A robot vacuum's front caster swivels on this pin, 100,000 a year. Heights count from the underside of the caster fork's top plate. The pin is fixed in the fork's 2.95 mm hole, which runs from 0 to 5.2 mm. Above that it turns in a plastic bore from 5.2 to 24.2 mm, which narrows from 3.55 to 3.15 mm. A rubber ring of 2.4 mm bore and 0.5 mm cord must sit just above the bore, hold the caster in, and let it go when pulled by hand. A circuit board lies at 31 mm. Below, the caster's roller comes within 1.8 mm of the plate, 5 mm behind the axis. The floor is 24 mm below the plate and gives 8 N upward and, if the nose jams, 14 N sideways, amid dust and damp.

Steel lets the pin stay thin, and a thin pin has little friction to hold back the swivel. At 3 mm diameter the worst section is at the bore's mouth, 29 mm above the floor: (14 × 29 + 8 × 5) / 2.65 mm³ = 168 MPa, which cold-headed C10C carries. Heading from wire wastes no metal and suits this volume. It can't form the ring's groove, so that is rolled in afterwards, which wastes none either; nickel plating then keeps rust off.

The shank is 0.05 mm larger than the fork's hole, for a press fit. A flat head, 5.5 mm across and 1.3 mm high, stops it from pulling up through the fork and stays clear of the roller. The ring's groove starts at 24.5 mm, 0.3 mm above the bore, and is 0.7 mm wide and 2.4 mm in diameter. The ring then stands 3.4 mm across, 0.25 mm more than the bore's top: enough to hold, yet it squeezes through by hand. The tip ends at 27 mm with a chamfer to find the bore.

The part in build123d (millimetres):

```python
"""Caster stem."""

from build123d import *

ADD = Mode.ADD
STEM_D = 3
STEM_L = 27
STEM_GROOVE = 24.5
STEM_HEAD_R = 2.75
STEM_HEAD_H = 1.3
RING_BORE = 2.4
RING_GROOVE_W = 0.7


def shape(*points):
    """A closed outline through corners (x, y); a point (x, y, "arc") is the middle of an arc."""
    corners = list(zip(points[-1:] + points[:-1], points, points[1:] + points[:1]))
    with BuildSketch() as outline:
        with BuildLine():
            add([Edge.make_three_point_arc(a, b[:2], c) if len(b) == 3 else Edge.make_line(b, c) for a, b, c in corners if len(c) == 2])
        make_face()
    return outline.sketch


def turned(*profile, at=((0, 0),), mode=ADD):
    """Revolves a profile of (radius, z) about upright axes."""
    with BuildPart() as body:
        revolve(Plane.XZ * shape(*profile), Axis.Z)
    with Locations(*at):
        return add(body.part, mode=mode)


r = STEM_D / 2
with BuildPart() as stem:
    turned((0, -STEM_HEAD_H), (STEM_HEAD_R, -STEM_HEAD_H), (STEM_HEAD_R, 0), (r, 0), (r, STEM_GROOVE), (RING_BORE / 2, STEM_GROOVE), (RING_BORE / 2, STEM_GROOVE + RING_GROOVE_W), (r, STEM_GROOVE + RING_GROOVE_W), (r, STEM_L - 0.4), (r - 0.4, STEM_L), (0, STEM_L))

result = stem.part
```
